A servo turns a robot's hip through this coupling, which also limits the joint's travel. Per year: 12.

Take the roll axis and the hub's rear face as datum; depths run toward the servo.
- Servo spline: 12 teeth, 5.9 mm over the crests and 5.2 mm at the roots, from depth 1.8 to 5.3 mm. The joint should have no play here.
- The servo's face lies at depth 2.8 mm, with a 10 mm well round the spline down to 5.8 mm.
- Hub: a pilot of 5.15 mm enters 1.5 mm deep. M2 threads on a 16 mm circle, at ±35° from the line of the stop and from its opposite.
- The bearing beside the hub may be touched on its inner ring only, between 20 and 23 mm diameter.
- The housing has stop faces parallel to the radial lines at ±95°, 3.5 mm beyond them, from radius 14.5 mm outward, at depths 0 to 4.8 mm.
- Torque: 3.7 N m, also against a stop.

The spline decides the material. At 3.7 N m its flanks carry 3.7 / 0.0028 = 1,320 N. Over 12 teeth, each about 0.35 mm high and engaged for 3 mm, that is some 105 MPa, so I use 7075-T6.

The horn is milled on the end of a slug, turned to thickness and parted off. The spline is broached through a 5.1 mm hole, 0.01 mm under the shaft on the diameter, which gives a light press without play. The same bore takes the hub's pilot.

The 22 mm disc is 2 mm thick, with a 0.3 mm shoulder in front that touches only the bearing's inner ring. Behind it 0.5 mm stays free to the servo. An 8.95 mm boss reaches into the well to lengthen the spline.

A 7 mm wide lug out to radius 17.5 mm meets the stops flat. Its roots are rounded to 2.2 mm. Four countersunk holes keep the screw heads out of that narrow gap.

The part in build123d (millimetres):

```python
"""Roll horn."""

import math
from build123d import *

M2 = 2
M3 = 3
CLEAR = {M2: 2.2, M3: 3.2}
M2_CSK = 4.5
LEAD_IN = 0.3
SPLINE_D, SPLINE_ROOT, SPLINE_TEETH = 5.9, 5.2, 12
DISC_D = 22
DISC_T = 2
DISC_HUB_D = 8.95
DISC_PCD = 16
HORN_SHOULDER = 0.3
HORN_L = 5.1
HORN_SCREW_ANGLE = 35
HORN_PRESS, HORN_DRILL = 0.01, 5.1  # its spline is tight on the diameter, so that the hip has no backlash on the servo, and is broached in full from this hole
STOP_R = 17.5
STOP_W = 7
STOP_TIP = 1
STOP_ROOT = 2.2
DOWN = (Align.CENTER, Align.CENTER, Align.MAX)


def polar(r, angle):
    return r * math.cos(math.radians(angle)), r * math.sin(math.radians(angle))


def spline_corners(play):
    return [polar((SPLINE_ROOT if k % 2 else SPLINE_D) / 2 + play, 180 / SPLINE_TEETH * k) for k in range(2 * SPLINE_TEETH)]


def spline_section(play=0.0):
    with BuildSketch() as teeth:
        Polygon(*spline_corners(play), align=None)
    return teeth.sketch


HORN_SCREWS = [polar(DISC_PCD / 2, turn + side * HORN_SCREW_ANGLE) for turn in (0, 180) for side in (-1, 1)]

rear = -HORN_SHOULDER - DISC_T
with BuildPart() as horn:
    with BuildSketch(Plane.XY.offset(rear)) as outline:
        Rectangle(2 * STOP_R, STOP_W, align=(Align.MIN, Align.CENTER))
        Circle(STOP_R, mode=Mode.INTERSECT)
        Circle(DISC_D / 2)
        for end, radius in ((0, STOP_ROOT), (-1, STOP_TIP)):
            fillet(outline.vertices().filter_by(lambda v: abs(abs(v.Y) - STOP_W / 2) < 0.001).group_by(Axis.X)[end], radius)
    extrude(amount=DISC_T)
    Cylinder(DISC_D / 2, HORN_SHOULDER, align=DOWN)  # touches the bearing's inner ring only
    Cylinder(DISC_HUB_D / 2, HORN_L, align=DOWN)
    with Locations(Pos(0, 0, -HORN_L) * Rot(180, 0, 0)):
        CounterSinkHole(HORN_DRILL / 2, (SPLINE_D + LEAD_IN) / 2, counter_sink_angle=90)
    with BuildSketch():
        add(spline_section(-HORN_PRESS / 2))
    extrude(amount=-HORN_L, mode=Mode.SUBTRACT)
    with Locations(*[Plane((x, y, rear), z_dir=(0, 0, -1)) for x, y in HORN_SCREWS]):
        CounterSinkHole(CLEAR[M2] / 2, M2_CSK / 2, counter_sink_angle=90)

result = horn.part
```
